In a treadle stand this shaft turns the pull of a pedal rod into rotation, with 50 mm of stroke. Distances run along its axis from the mouth of a fixed, hardened 60° conical seat, 7.5 mm wide, that carries one end. The rod works in a plane at 44.5 mm. Its head is a closed ring that comes on over the shaft from the seat's end; the narrowest ring inside it has a 20 mm bore, and it runs on eight 6 mm balls centred 8.25 mm from the crank pin's axis. The hub of the drive wheel, bored 14 mm, fills 62.5 to 94.5 mm, and an M8 screw in it at 86.5 mm must pass on 2.6 N·m. An adjustable 60° point with a 2 mm flat tip carries the end at 94.5 mm. The rod pulls and pushes with 105 N at up to 100 rpm. Oil and grease by hand; 20,000 a year.

Cones and balls run directly on this shaft, so it is forged from 16MnCr5, case-hardened, and ground at the point, recess, journal and ball track.

Its two sides differ. Toward the seat, 11 mm round bar leads to the pin in gentle bends of 12 mm radius, over which the ring can be threaded. Toward the wheel only 18 mm lie between the rod's plane and the hub, too little for such a bend, so a flat 9 mm cheek leads back to the axis.

The pin is 12.4 mm across, and its ball track, ground to 3.1 mm radius, leaves 10.5 mm. With 105 N near the middle of a 95 mm span, the moment is 2.5 N·m and the stress there about 22 MPa.

The hub slides on a 13.96 mm journal up to an 18 mm collar. A 12 mm long flat gives the M8 screw a face to bear on.

The part in CadQuery (millimetres):

```python
"""Crankshaft. z runs along its axis, with the mouth of the fixed conical seat at z = 121.5."""

from math import atan2, cos, radians, sin, tan
import cadquery as cq

PLAY = 0.08  # end play at each cone
SEAT_LUG = (102.5, 118.5)
CONE = tan(radians(30))
POINT_TIP = 2
RECESS_D, PILOT_D, PILOT_L = 7.5, 3, 8
SEAT_LIP = 3
WHEEL_U = 190
HUB_IN = 6
HUB_OUT = 26
BORE = 14
HUB_SCREW_Z = 18  # the M8 screw bears on the journal's flat
THROW = 25
PITMAN_U = 166
CRANK_D, CRANK_BENDS, CRANK_BEND_R = 11, (130, 156), 12
CHEEK_U, CHEEK_W, COLLAR_D = (174, 183), 20, 18
JOURNAL_D, RELIEF_D, FLAT_Y, FLAT_L = 13.96, 13.4, 6, 12
CRANK_PIN_D = 12.4
BALL_D = 6
PITCH_R = 8.25
RACE_R = 3.1
RACE_PLAY = 0.02
FORGE_DRAFT = 7


def turned(profile):
    """A solid of revolution about z, from corners (radius, z)."""
    return cq.Workplane("XZ").polyline(profile).close().revolve(360, (0, 0, 0), (0, 1, 0))


def cone_recess():
    """A 60 degree centre with its pilot hole, sunk from z = 0."""
    mouth, pilot = RECESS_D / 2, PILOT_D / 2
    return turned([(0, 1), (mouth + CONE, 1), (pilot, (pilot - mouth) / CONE), (pilot, -PILOT_L), (0, -PILOT_L - 0.6 * pilot)])


SEAT_U = SEAT_LUG[1] + SEAT_LIP
POINT_IN = (RECESS_D - POINT_TIP) / 2 / CONE - PLAY  # how deep a point stands in its recess
POINT_U, POINT_L = SEAT_U - POINT_IN, (CRANK_D - POINT_TIP) / 2 / CONE
SHOULDER_U, SHAFT_END = WHEEL_U - HUB_IN, WHEEL_U + HUB_OUT
RACE_AT = PITCH_R + RACE_R - (BALL_D + RACE_PLAY) / 2


def crank_body():
    """What stays as forged: the bend, the pin and the cheek. z runs toward the wheel, the throw is along x."""
    start, end = CHEEK_U
    lean = CHEEK_W / 2 * tan(radians(FORGE_DRAFT - 2))
    drafted = (
        cq.Workplane("YZ")
        .polyline([(0, start), (CHEEK_W / 2, start + lean), (CHEEK_W / 2, end - lean), (0, end), (-CHEEK_W / 2, end - lean), (-CHEEK_W / 2, start + lean)])
        .close()
        .extrude(2 * THROW, both=True)
    )
    cheek = (
        cq.Workplane("XY", origin=(THROW / 2, 0, start))
        .slot2D(THROW + CHEEK_W - 1, CHEEK_W - 1)
        .extrude(end - start)
        .intersect(drafted)
    )

    low, high = CRANK_BENDS
    turn = atan2(THROW, high - low)
    reach = CRANK_BEND_R * tan(turn / 2)  # from a bend's corner to the ends of its arc
    dx, dz = reach * sin(turn), reach * cos(turn)
    path = (
        cq.Workplane("XZ")
        .moveTo(0, POINT_U + POINT_L)
        .lineTo(0, low - reach)
        .tangentArcPoint((dx, low + dz), relative=False)
        .lineTo(THROW - dx, high - dz)
        .tangentArcPoint((THROW, high + reach), relative=False)
        .lineTo(THROW, start + 2)
        .wire()
    )
    rod = cq.Workplane("XY", origin=(0, 0, POINT_U + POINT_L)).circle(CRANK_D / 2).sweep(path)

    pin = turned([(0, -5), (CRANK_D / 2 - 0.2, -5), (CRANK_PIN_D / 2, -3.5), (CRANK_PIN_D / 2, 3.5), (CRANK_D / 2 - 0.2, 5), (0, 5)])
    return cheek.union(rod).union(pin.translate((THROW, 0, PITMAN_U)))


point = turned([(0, POINT_U), (POINT_TIP / 2, POINT_U), (CRANK_D / 2, POINT_U + POINT_L), (0, POINT_U + POINT_L)])
journal = turned([(0, CHEEK_U[1] - 2), (COLLAR_D / 2, CHEEK_U[1] - 2), (COLLAR_D / 2, SHOULDER_U), (RELIEF_D / 2, SHOULDER_U), (RELIEF_D / 2, SHOULDER_U + 2), (JOURNAL_D / 2, SHOULDER_U + 2),
                  (JOURNAL_D / 2, SHAFT_END - 1), (JOURNAL_D / 2 - 1, SHAFT_END), (0, SHAFT_END)])
race = (
    cq.Workplane("XZ", origin=(THROW, 0, PITMAN_U))
    .moveTo(RACE_AT, 0)
    .circle(RACE_R)
    .revolve(360, (0, 0, 0), (0, 1, 0))
)
flat = cq.Workplane("XY").box(BORE, BORE, FLAT_L).translate((-FLAT_Y - BORE / 2, 0, WHEEL_U + HUB_SCREW_Z))

result = (
    crank_body()
    .union(point)
    .union(journal)
    .cut(cone_recess().translate((0, 0, SHAFT_END)))
    .cut(race)
    .cut(flat)
)
```
